The long sides of our oil tank are thin folded fins, 690 mm high, and their lower ends need a stiffener inside the wall. It must lead the load to the tank's round ends.

Measure from the tank's long centreline and its middle, with z = 0 at the fins' lower ends, 45 mm above the wall's lower edge. The wall's inner face runs straight for 580 mm, 189 mm out. At each end follow two flat panels, 54 mm wide, turned in by 8.25° and 24.75°, then a round shell of 189 mm radius.

The core's lower clamps pass within 119 mm of the centreline as they are lowered in, and may sway 4 mm. Wooden blocks under the coils begin at z = 19.

At 0.3 bar the part takes half the fins' height and half the strip below: 0.03 × (345 + 22) = 11 N per mm of wall. It lives in hot mineral oil. Quantity: 800 a year.

The load pushes the wall outward, so the stiffener is a flat plate lying level, with its full width in the direction of the push. It is S235, 60 mm wide and 6 mm thick, with its top face at the fins' lower ends.

As a first check I take the plate as a beam on two supports, where the round shells begin, 786 mm apart; the flat panels between carry fins too and don't hold it. Alone it would reach 11 × 786² / 8 / 3,600 = 236 MPa, against a yield of 235, which is too much. But the wall's plain strip below the fins, 45 mm high and 1.5 mm thick, is welded to its outer edge and bends with it. Together they have a section modulus of 161,750 / 34.9 = 4,640 mm³, and the stress is 11 × 786² / 8 / 4,640 = 183 MPa. A plate 40 mm wide would reach 381 MPa even with the strip. The pressure test must confirm the corners.

The outer edge follows the straight wall, both flat panels and the start of the round shell, so it can be welded along its whole length. The inner edge is straight, 129 mm from the centreline, which leaves the clamps 10 mm, more than their 4 mm of sway. On the shell the plate runs on for 25 mm and narrows to 10 mm, so that it doesn't end abruptly at a seam.

It is simply laser-cut, with no bends, and painted with the tank.

The part in CadQuery (millimetres):

```python
"""Wall girder."""

import math
import cadquery as cq

THROUGH = 3000
TANK_R = 189
TANK_HALF = 290
FAN_STEP, FAN_DEPTH = 16.5, (162, 115)  # each fanned fin stands on a flat panel of its own
GIRDER_W = 60
GIRDER_T = 6
GIRDER_RUN_OUT = 25


def polar(radius, degrees):
    return radius * math.cos(math.radians(degrees)), radius * math.sin(math.radians(degrees))


def oval(radius):
    """The tank's plan at this distance from its centre line."""
    return cq.Workplane("XY").slot2D(2 * TANK_HALF + 2 * radius, 2 * radius, 90)


def fan_corners():
    """Inside the wall, from the end of a straight side round its fanned panels to the end shell."""
    return [(x, y - TANK_HALF) for x, y in (polar(TANK_R, 180 + k * FAN_STEP) for k in range(len(FAN_DEPTH) + 1))]


def make_wall_girder():
    """Welded inside the wall at the fins' lower ends, whose load it carries to the end shells, on which it runs out."""
    *edge, (x, y) = fan_corners()
    half = [*edge, (x, y), (x, y - GIRDER_RUN_OUT), (GIRDER_W - TANK_R, y - GIRDER_RUN_OUT)]
    return (
        cq.Workplane("XY")
        .polyline(half + [(u, -v) for u, v in half[::-1]])
        .close()
        .extrude(-GIRDER_T)
        .intersect(oval(TANK_R).extrude(THROUGH, both=True))
    )


result = make_wall_girder()
```
